Each of seven iris leaves in a lens swings on one pin and is steered by another, fixed on opposite faces 21.6 mm apart. One design serves both places.

Levels are measured forward from the pivot ring's front face.

- Leaf: 0.1 mm spring steel with 1.25 mm holes. The leaves' rear faces lie at 0.25 to 1.0 mm, in equal steps.
- Pivot ring: 2 mm thick, with 2.0 mm holes.
- Cam plate: from 1.35 to 2.85 mm, with slots 2.23 mm wide at f/5.6, narrowing to 2.08 mm at f/64. That is 2.0 mm plus room for a leaf to swing 0.32° either way at f/5.6 and 0.11° at f/64. Another plate lies on its front face.
- Every pin must stay at least 0.5 mm deep in its hole or slot.
- Pin play may add at most 0.15° to a leaf's swing either way.
- Fixing must not distort the leaf.
- Load: leaf friction only, under 1 N. No oil.
- 5,600 a year.

The stack of leaves sets the length. At 1.7 mm, the steering pin of the rearmost leaf reaches 0.7 mm into its slot. That of the front leaf ends at 2.80 mm, 0.05 mm short of the next plate. The pivot pins have the same 0.7 mm at worst.

The body is 1.96 mm across, in 2.0 mm holes and in slots laid out from the same 2.0 mm. On that fit, each of the two pins can shift 0.02 mm either way. Together that is 0.04 mm over 21.6 mm, or 0.11° of swing, inside the 0.15° allowed. It adds to the free swing cut into the slots: all told, a leaf can move 0.43° either way at f/5.6 and 0.22° at f/64.

A 1.2 mm tail passes through the leaf and is riveted to a head 0.2 mm thick and 1.96 mm across. That head just fits between the leaf and the pivot ring or cam plate beside it, with 0.05 mm to spare at the tightest leaf.

The pin is turned from brass C260. The soft tail spreads under a light blow, which spares the 0.1 mm foil.

The part in FreeCAD (millimetres):

```python
"""Leaf pin, drawn riveted.

z = 0 is the leaf's face under the pin's body, not the pivot ring's front face.
The body points to +z: forward on the steering pin, rearward on the pivot pin.
"""

import FreeCAD as App
import Part
from FreeCAD import Vector

FOIL = 0.1
LEAF_PIN_D = 1.96
LEAF_PIN_L = 1.7
TAIL_D = 1.2
TAIL_HEAD = 0.2

head = Part.makeCylinder(LEAF_PIN_D / 2, TAIL_HEAD, Vector(0, 0, -FOIL - TAIL_HEAD))
tail = Part.makeCylinder(TAIL_D / 2, FOIL, Vector(0, 0, -FOIL))
body = Part.makeCylinder(LEAF_PIN_D / 2, LEAF_PIN_L)

result = head.multiFuse([tail, body]).removeSplitter()
Part.show(result)
```
